Four short links, 600 a year in all, carry pitch commands through the rotor head of a camera helicopter at 1,200 rpm. Each joins a rocker's pivot to a ball joint, 33.9 mm from centre to centre in one plane. At the pivot it swings ±37° on a polymer bush, 5 mm bore, 6.04 mm outside and 5.8 mm long. At the other end it holds a spherical bearing with an outer ring of 8 mm across and 3 mm wide. With the servos at their peak one link pushes or pulls with 300 N, in rain and dust, and it must add no play.

The load runs straight from eye to eye, so the link can be slim; what counts is a firm seat for both bearings and an exact distance between them. I mill it from 7075-T6 on both faces and ream both eyes in the first set-up, which fixes the 33.9 mm.

The pivot end is a barrel 9 mm across and 5.8 mm wide, as long as its bush, so that the link can't rock sideways. The ball's end is an eye 11 mm across and 3 mm thick, as wide as the bearing's ring. Its bore is 0.03 mm under size for a press fit. At its thinnest the eye has 1.5 mm of wall on each side: 300 N on 9 mm² is 33 MPa.

Between them the shank tapers from 7 to 5 mm in width. A flute 0.6 mm deep on each face lightens it and leaves a web of 1.8 mm.

The model, in build123d:

```python
"""Head link."""

import math
from functools import cache
from build123d import *

EYE_R = 5.5
EYE_T = 3
BARREL_R = 4.5
BARREL_W = 5.8
SWASH_Z = 326
SWASH_BALL_Y = 22
HUB_Z = 393
ROCKER_Z, ROCKER_ARM = (HUB_Z + SWASH_Z) / 2, 17
HEAD_LINK_L = math.hypot(HUB_Z - ROCKER_Z, SWASH_BALL_Y - ROCKER_ARM)
LINK_BUSH_D = 6
UP = (0, 0, 1)
AFT = (1, 0, 0)
RIGHT = (0, 1, 0)
SIDES = (-1, 1)
EYE_PRESS = 0.03
CUT = Mode.SUBTRACT


def facing(point, way, x=None):
    """The place at a point whose z runs along way."""
    return Location(Plane(origin=point, z_dir=way, x_dir=x))


def outline(points, r=0):
    """A polygon; a corner is rounded by its third number, or else by r."""
    with BuildSketch(mode=Mode.PRIVATE) as sketch:
        with BuildLine():
            Polyline([p[:2] for p in points], close=True)
        make_face()
        for p in points:
            if radius := p[2] if len(p) > 2 else r:
                fillet(sketch.vertices().sort_by_distance((p[0], p[1], 0))[0], radius)
    return sketch.sketch


def both_ways(points):
    """Half an outline, followed by its mirror image in the second coordinate."""
    return [*points, *((p[0], -p[1], *p[2:]) for p in reversed(points) if p[1])]


def discs(centres, d):
    with BuildSketch(mode=Mode.PRIVATE) as sketch:
        with Locations(*centres):
            Circle(d / 2)
    return sketch.sketch


def slot(a, b, w):
    with BuildSketch(mode=Mode.PRIVATE) as sketch:
        SlotCenterPoint(((a[0] + b[0]) / 2, (a[1] + b[1]) / 2), b, w)
    return sketch.sketch


def pad(axis, sketch, start, end, mode=Mode.ADD):
    """Extrudes a sketch along an axis. It is drawn in (y, z) for "x", in (x, z) for "y" and in (x, y) for "z"."""
    plane, way = {"x": (Plane.YZ.offset(start), AFT), "y": (Plane.XZ.offset(-start), RIGHT), "z": (Plane.XY.offset(start), UP)}[axis]
    extrude([face.moved(plane.location) for face in sketch.faces()], end - start, dir=way, mode=mode)


def holes(points, out, profile):
    """Cuts a hole of a profile of (radius, depth) at each point of a face that looks toward out."""
    tool = Solid.revolve(outline([(0, -profile[0][1]), *((r, -depth) for r, depth in profile)]).face().moved(Plane.XZ.location), 360, Axis.Z)
    add([tool.moved(facing(p, out)) for p in points], mode=CUT)


def bore(points, out, d, depth, lead=0):
    holes(points, out, [(d / 2 + lead, 0), *([(d / 2, lead)] if lead else []), (d / 2, depth), (0, depth)])


@cache
def make_head_link():
    with BuildPart() as link:
        pad("z", discs([(HEAD_LINK_L, 0)], 2 * EYE_R) + outline(both_ways([(0, 3.5), (HEAD_LINK_L, 2.5)])), -EYE_T / 2, EYE_T / 2)
        pad("z", discs([(0, 0)], 2 * BARREL_R), -BARREL_W / 2, BARREL_W / 2)
        for s in SIDES:
            pad("z", slot((BARREL_R + 4, 0), (HEAD_LINK_L - EYE_R - 4, 0), 3.2), s * (EYE_T / 2 - 0.6), s * EYE_T / 2, CUT)
        bore([(0, 0, BARREL_W / 2)], UP, LINK_BUSH_D, BARREL_W)
        bore([(HEAD_LINK_L, 0, EYE_T / 2)], UP, 8 - EYE_PRESS, EYE_T)
    return link.part


result = make_head_link()
```
